A harvester's saw bar is clamped to a swinging holder and must slide to tighten the chain. This part fills the space between holder and bar. Sizes are (x, y) from the swing axis, x along the bar.
- The bar's face lies 12.7 mm from the holder's.
- Two M10 clamp screws at (85, 0) and (135, 0) come through the bar's slot.
- The tensioning pawl is 10 mm long, 15 mm wide and 12.3 mm thick, centred at (115, 18). It needs 8 mm of travel outward and 18 mm inward.
- An M6 screw along the bar, at y 18 and mid-thickness, draws the pawl from the outer end.
- Chain oil leaves the holder at (79.3, 26.9) and must reach the bar.
- The saw's feed twists the joint with 200 Nm.
- Sawdust everywhere; 60 a year.

The gap equals a stock plate thickness, so a flat piece of 12.7 mm S355 sets the bar's position without milling its faces. It is laser cut, drilled and tapped, then welded to the holder.

The clamp screws thread straight into it, with 12.7 mm of M10 engagement. They are 50 mm apart, so 200 Nm puts about 4 kN on each.

A notch from x 92 to 128, open at the side, gives the pawl its travel and lets sawdust out. Its floor at y 10 clears the pawl by 0.5 mm. Beyond the notch, 34 mm of solid plate takes the tension screw through a 6.6 mm hole and gives its head a face to pull on.

On the inner side the plate rises to y 34, to make room for the 6 mm oil hole. This leads straight from the holder to the bar.

The model, in build123d:

```python
"""Bar pad."""

import math
from functools import cache
from build123d import *

T13 = 12.7
BAR_BOLTS = (85, 135)
PAWL = (115, 18)
PAWL_ROOM = (92, 128)
PAD_END = 162
OIL_WAY = 4


def polar(r, angle, about=(0, 0)):
    return about[0] + r * math.cos(math.radians(angle)), about[1] + r * math.sin(math.radians(angle))


def turn(p, angle, about=(0, 0)):
    return polar(math.hypot(*p), angle + math.degrees(math.atan2(p[1], p[0])), about)


def outline(points):
    """A face in XY with straight sides, rounded corners and arcs."""
    flat = []
    for i, p in enumerate(points):
        if p[0] == "via" or len(p) == 2:
            flat.append(p)
            continue
        here = Vector(*p[:2])
        back, on = ((Vector(*q[:2]) - here).normalized() for q in (points[i - 1], points[(i + 1) % len(points)]))
        half = math.radians(back.get_angle(on)) / 2
        ends = [here + way * (p[2] / math.tan(half)) for way in (back, on)]
        middle = here + (back + on).normalized() * (p[2] / math.sin(half) - p[2])
        flat += [(ends[0].X, ends[0].Y), ("via", middle.X, middle.Y), (ends[1].X, ends[1].Y)]
    edges = []
    for i, p in enumerate(flat):
        q = flat[(i + 1) % len(flat)]
        if q[0] == "via":
            edges.append(Edge.make_three_point_arc(p, q[1:], flat[(i + 2) % len(flat)]))
        elif p[0] != "via" and math.dist(p, q) > 1e-6:
            edges.append(Edge.make_line(p, q))
    face = Face(Wire(edges))
    return face if face.normal_at().Z > 0 else -face


def box(x0, x1, y0, y1, r=0):
    return [(*p, r) if r else p for p in ((x0, y0), (x1, y0), (x1, y1), (x0, y1))]


def pad(points, thick, z=0, on=Plane.XY, mode=Mode.ADD):
    extrude(on.offset(z) * outline(points), amount=thick, dir=on.z_dir, mode=mode)


def spin(points, on=Plane.XY, mode=Mode.ADD, angle=360):
    """Revolves a half section of (radius, height) about the plane's normal."""
    revolve(on.location * (Plane.XZ * outline(points)), Axis(on.origin, on.z_dir), angle, mode=mode)


def rod(d, z0, z1, on=Plane.XY, mode=Mode.ADD):
    spin(box(0, d / 2, z0, z1), on, mode)


def holes(d, places):
    with Locations(*places):
        Hole(d / 2)


def facing(at, normal, x=None):
    return Plane(origin=at, z_dir=normal, x_dir=x)


HOLDER_R = 58
OIL_IN = 135
on_inlet = lambda x, y=-18: turn((x, y), OIL_IN, polar(HOLDER_R, 35))
OIL_HOLE = on_inlet(-27)
PAD_START, TENSION_HOLE = BAR_BOLTS[0] - 25, 6.6


@cache
def make_bar_pad():  # the tension screw draws the pawl along its notch
    a, b = PAWL_ROOM
    with BuildPart() as p:
        pad([(PAD_START, -22, 6), (PAD_END, -22, 6), (PAD_END, 28), (b, 28), (b, 10), (a, 10), (a, 34), (PAD_START, 34, 6)], T13)
        holes(OIL_WAY + 2, [OIL_HOLE])
        holes(10, [(x, 0) for x in BAR_BOLTS])
        rod(TENSION_HOLE, b, PAD_END, facing((0, PAWL[1], T13 / 2), (1, 0, 0)), Mode.SUBTRACT)
    return p.part


result = make_bar_pad()
```
